Coloured LEDs shine out through a long opening in each side of a quadcopter. The opening needs a cover that lets the light through but looks dark when it is off.

Its seat, measured along the body from one datum:
- 9.4 mm high, with a point at -22.8, full height from -18.8, and the cover's room ending at 23. No wall stands there: the seat runs on past the vent to 31.2. It is symmetrical about its long axis.
- 0.7 mm deep, with walls that slope in by 15°.
- A hole goes through the seat's floor, leaving a ledge 1.75 mm wide all round, measured from that outline.
- A vent begins at 24.3 and must stay open.

The cover may not stand proud of the seat. It is fitted by hand, with no screws, and sees sun, grit and rain. Left and right should use one part. That makes 3,000 a year.

A flat cover in a shallow seat can be a sheet part. I die-cut it from smoked polycarbonate film, 0.25 mm thick and self-adhesive. The film hides the LEDs when they are off and lies 0.45 mm below the surface, safe from scraping.

The outline follows the seat 0.45 mm inside its upper edge. The sloping walls take back about 0.19 mm at the floor, so some 0.26 mm of play is left for placing it by hand. The square end has no wall to meet, so the pointed end sets the film's place along the body. The film still overlaps the ledge by 1.3 mm all round, which is the width the adhesive has to hold it.

One end is pointed and the other square. The square end stops at 22.55, which leaves the vent clear by 1.75 mm. Since the shape is symmetrical about its long axis, the same piece fits left and right. Corners have a 0.5 mm radius, so they don't lift easily.

CAD program (CadQuery, mm):

```python
"""Light window.

X runs along the body and Y across the seat's height. The origin lies at -2.88 from the brief's datum,
at mid-height, on the seat's floor; Z points outward.
"""

import cadquery as cq

LIGHT_RECESS = [(-22.8, 20.5), (-18.8, 25.2), (27, 25.2), (31.2, 20.5), (27, 15.8), (-18.8, 15.8)]
LIGHT_WINDOW = [*LIGHT_RECESS[:2], (23, LIGHT_RECESS[1][1]), (23, LIGHT_RECESS[-1][1]), LIGHT_RECESS[-1]]
FILM_T = 0.25
FILM_PLAY = 0.45


def middle_of(edge):
    return tuple(sum(c[k] for c in edge) / len(edge) for k in (0, 1))


u, v = middle_of(LIGHT_WINDOW)

result = (
    cq.Workplane("XY")
    .polyline([(y - u, z - v) for y, z in LIGHT_WINDOW])
    .close()
    .offset2D(-FILM_PLAY)
    .extrude(FILM_T)
    .edges("|Z")
    .fillet(0.5)
)
```
